This is the rear half of the housing round the pistons of an eight-channel robot pipette; it joins a front half in the plane of the nozzles, 16.8 mm from the robot's mount. Heights count from its lower end. An inner metal frame takes the loads, and its 24 mm wide pad, 29 to 86 mm up, must touch the mount past this part, which stays 0.3 mm clear of it. The frame's back, 14 mm behind the nozzle plane, has M2.5 threads 107.5 mm up, 7 mm off centre. A metal wall 12.5 mm behind the plane has through-holes 33.5 mm up, 27 mm off centre. The front half's threaded posts end 4.5 mm in front of the plane, there and at 104.5 mm up, 29 mm off centre. Below, a sleeve of 75 x 28 mm slides 8 mm in the mouth; above, at 113 mm, a 42 mm wide body adjoins. Collisions with labware are possible.

Labware can hit this half, so I choose PC-ABS, tougher than plain ABS, moulded with 2 mm walls and 1° of draft. The shell is 80 mm wide and 16.5 mm deep. Its inside is 76 mm wide at the joint, where the sliding sleeve has 0.5 mm each side; the draft narrows that to about 0.3 mm near the floor.

A 58 x 25 mm window lets the frame's pad through with 0.5 mm all round. Six countersunk holes take the screws from behind. At the metal wall, two short posts only bridge the 2 mm gap. At 104.5 mm there is nothing between the halves, so two posts run 19 mm from the floor, through the joint plane, to meet the front's posts. Two bosses 0.5 mm high rest on the frame.

A 1.5 mm lip aligns the halves. At the upper end it is interrupted by a 38 mm wide opening into the body.

The model, in CadQuery:

```python
"""Cover back.

X runs upward from the nozzle ends, so this part's lower end is at X = 44. Z runs from the plane of the nozzles toward the robot's mount; SPINE_Z and POST_Z count the other way.
"""

from math import radians, tan
import cadquery as cq

PITCH = 9  # pitch 9, for 96-well plates
THICK = 33
HALF = THICK / 2
COVER_X = 44
BODY_X = 157
COVER_W, COVER_R = 80, 6
BODY_W = 42
END_R, SEAM = 1, 0.2
WALL, DRAFT, FINE_DRAFT = 2, 1, 0.6
ROOT_R = 0.5  # inside corners
LIP_H, LIP_PLAY, LIP_SHORT = 1.5, 0.15, 3  # the cover is two shells that meet in the plane of the nozzles
COVER = (COVER_X, BODY_X - SEAM, COVER_W, HALF, COVER_R)  # a shell: from, to, width, depth, edge radius
M25_CLEAR = 2.8
SINK_D, SUNK = 5.6, 0.1  # ISO 10642 head, and how far it lies under the face
POST_D = 7
BOSS_D = 8
BARREL_L = 72
BLOCK_H = 25
SEAL_WALL_T = 11
SPINE_Z = -14
SPINE_X = 73
NARROW_W = 24
LOW_PAD = (SPINE_X, 130, NARROW_W)
PAD_PLAY = 0.5
WALL_X = BARREL_L + SEAL_WALL_T / 2
POST_Z = 4.5  # where the front half's posts end: on this part's long posts or in the metal wall
WALL_POSTS, COVER_POSTS = ([(x, s * y) for s in (1, -1)] for x, y in [(WALL_X, 3 * PITCH), (148.5, 29)])
COVER_SCREWS = [(151.5, s * 7) for s in (1, -1)]


def lean(height, angle):
    return height * tan(radians(angle))


def posts(places, d, root, end):
    """Drafted posts or cored holes, d across at the level root."""
    height = abs(end - root)
    cone = cq.Solid.makeCone(
        d / 2,
        d / 2 - lean(height, FINE_DRAFT),
        height,
        cq.Vector(0, 0, root),
        cq.Vector(0, 0, 1 if end > root else -1),
    )
    return cq.Workplane("XY").pushPoints(places).eachpoint(lambda loc: cone.moved(loc))


def screw_posts(body, places, floor, end):
    """Posts that a countersunk screw passes through from the back."""
    body = body.union(posts(places, POST_D, floor, end))
    return body.cut(posts(places, M25_CLEAR + 2 * lean(floor - end, FINE_DRAFT), end, floor))


def field(sizes, z0, z1, play, radius):
    """A pad, bay or window on the middle line: (from, to, width), so much larger all round."""
    x0, x1, width = sizes
    return (
        cq.Workplane("XY", origin=((x0 + x1) / 2, 0, z0))
        .rect(x1 - x0 + 2 * play, width + 2 * play)
        .extrude(z1 - z0)
        .edges("|Z")
        .fillet(radius)
    )


def blend_posts(body, level):
    """Rounds the roots of the posts that stand on that level."""
    return (
        body.edges("%CIRCLE")
        .filter(lambda e: abs(e.Center().z - level) < 0.01 and e.Length() > 15)
        .fillet(ROOT_R)
    )


def tray(x0, x1, width, depth, radius=0, end_radius=0):
    """A drafted block that stands on the parting plane, rounded along its sides and round its upper end."""
    block = (
        cq.Workplane("XY", origin=((x0 + x1) / 2, 0, 0))
        .rect(x1 - x0, width)
        .extrude(depth, taper=DRAFT)
    )
    if radius:
        block = block.edges("|X and >Z").fillet(radius)
    if end_radius:
        block = block.faces(">X").edges("not <Z").fillet(end_radius)
    return block


def room(x0, x1, width, depth, radius):
    """The inside of a shell, which is open toward the nozzles."""
    return tray(x0 - 30, x1 - WALL, width - 2 * WALL, depth - WALL, radius - WALL, ROOT_R)


def passage():
    """The opening from the cover into the body."""
    return tray(BODY_X - 2 * WALL, BODY_X + 30, BODY_W - 2 * WALL, HALF - WALL)


def shell(sizes):
    """A half shell, open toward the front half, with a lip."""
    x0, x1, width, depth, radius = sizes
    play = LIP_PLAY / 2
    start, inset = x0 + LIP_SHORT + play, WALL / 2 + play
    outer, inner = width / 2 - inset, width / 2 - WALL
    lip = (
        cq.Workplane("XY")
        .polyline([
            (start, -outer),
            (x1 - inset, -outer),
            (x1 - inset, outer),
            (start, outer),
            (start, inner),
            (x1 - WALL, inner),
            (x1 - WALL, -inner),
            (start, -inner),
        ])
        .close()
        .extrude(-LIP_H)
    )
    return tray(*sizes, END_R).cut(room(*sizes)).union(lip)


floor = HALF - WALL
cover = shell(COVER).cut(passage())
cover = cover.cut(
    cq.Workplane("XY", origin=(BODY_X, 0, 0)).rect(4 * WALL, BODY_W - 2 * WALL).extrude(-LIP_H)
)
cover = screw_posts(cover, COVER_POSTS, floor, -POST_Z)
cover = screw_posts(cover, WALL_POSTS, floor, BLOCK_H / 2)
cover = blend_posts(cover, floor)
cover = cover.union(posts(COVER_SCREWS, BOSS_D, floor, -SPINE_Z))
cover = (
    cover.copyWorkplane(cq.Workplane("XY", origin=(0, 0, HALF)))
    .pushPoints(COVER_POSTS + WALL_POSTS + COVER_SCREWS)
    .cskHole(M25_CLEAR, SINK_D + 2 * SUNK, 90)
)
cover = cover.cut(field(LOW_PAD, floor, HALF, PAD_PLAY, ROOT_R))

result = cover
```
